This shaft carries the overhanging idle roller of a guidewire feeder, three a year, in a room where saline may drip. Measured from the roller's outer face, it passes through the roller's 6 mm bore (0 to 20 mm, with an M4 set screw at 16.25 mm), a sleeve, a ball bearing with 6 mm bore at 26 to 31 mm, a second at 71.6 to 76.6 mm, another sleeve, and a wave washer that ends at 83.3 mm and must be held there under about 15 N; beyond that there is free room to 150 mm. The wire presses on the roller with 25 N, at worst 2 mm from its outer face.

The bearings and the roller all have 6 mm bores, so a ground, hardened 6 mm shaft fits them as bought and only needs small cuts. The load sits 26.5 mm outside the first bearing's middle: 25 x 26.5 / 21.2 mm³ = 31 MPa, which is light.

A flat 0.5 mm deep and 6.5 mm long, from 12.5 to 19 mm, takes the roller's set screw. The screw then cannot raise a burr that would jam the roller when it is pulled off.

At the other end an E-clip holds the wave washer. Its groove is 5 mm across and 0.8 mm wide, and it starts 83.2 mm from the roller's face, where the bending from the roller has died out.

The shaft is 100 mm long, with 16 mm of plain shaft behind the groove. Both ends are chamfered by 0.3 mm to enter the bearings. It should be kept lightly oiled against the saline.

The model, in FreeCAD:

```python
"""Idler shaft. Its clip end lies on z = 0, and the roller's outer face, from which the brief measures, on z = 100."""

import FreeCAD as App
import Part
from FreeCAD import Vector

EDGE = 0.3  # broken edges and lead-ins
SHAFT_D = 6
SHAFT_FLAT = 2.5
ROLLER_L = 20
ROLLER_SCREW_Z = 3.75
CARRIAGE, CARRIAGE_FAR = 60, -33
CARRIAGE_NEAR = CARRIAGE_FAR + CARRIAGE
LOWER_X = 19
IDLER_WALL = 4
IDLER_L, FLAT_L = 100, 6.5
IDLER_BEARING = (15, 5, 17, 1.2, 8.4)
SLEEVE_L = 6
WAVE_T = 0.7
CLIP_GROOVE = 5
CLIP_T = 0.7
GROOVE_W = 0.8
FLANGE_GAP = 0.6  # room beside the second bearing's flange
ROLLER_X = LOWER_X + CARRIAGE_NEAR + IDLER_BEARING[3]
IDLER_X = ROLLER_X + ROLLER_L - IDLER_L
ARM_FAR = CARRIAGE_FAR + IDLER_WALL + IDLER_BEARING[3] + FLANGE_GAP
SLEEVE_X = (LOWER_X + ARM_FAR - IDLER_BEARING[3] - SLEEVE_L, ROLLER_X - SLEEVE_L)
IDLER_GROOVE = SLEEVE_X[0] - WAVE_T - CLIP_T - IDLER_X


def rims(part, *heights):
    """The round edges of a turned piece at these heights."""
    return [e for e in part.Edges
            if isinstance(e.Curve, Part.Circle) and any(abs(e.CenterOfMass.z - z) < 1e-6 for z in heights)]


def shaft(length, groove, flat):
    """A 6 mm shaft with the groove for an E-clip and a flat for a set screw."""
    rod = Part.makeCylinder(SHAFT_D / 2, length)
    rod = rod.makeChamfer(EDGE, rims(rod, 0, length))
    base = Vector(0, 0, groove)
    ring = Part.makeCylinder(SHAFT_D, GROOVE_W, base).cut(Part.makeCylinder(CLIP_GROOVE / 2, GROOVE_W, base))
    rod = rod.cut(ring)
    return rod.cut(Part.makeBox(SHAFT_D, SHAFT_D, FLAT_L, Vector(-SHAFT_D / 2, SHAFT_FLAT, flat - FLAT_L / 2)))


IDLER_SHAFT = (IDLER_L, IDLER_GROOVE, IDLER_L - ROLLER_L + ROLLER_SCREW_Z + 0.5)

result = shaft(*IDLER_SHAFT)
Part.show(result)
```
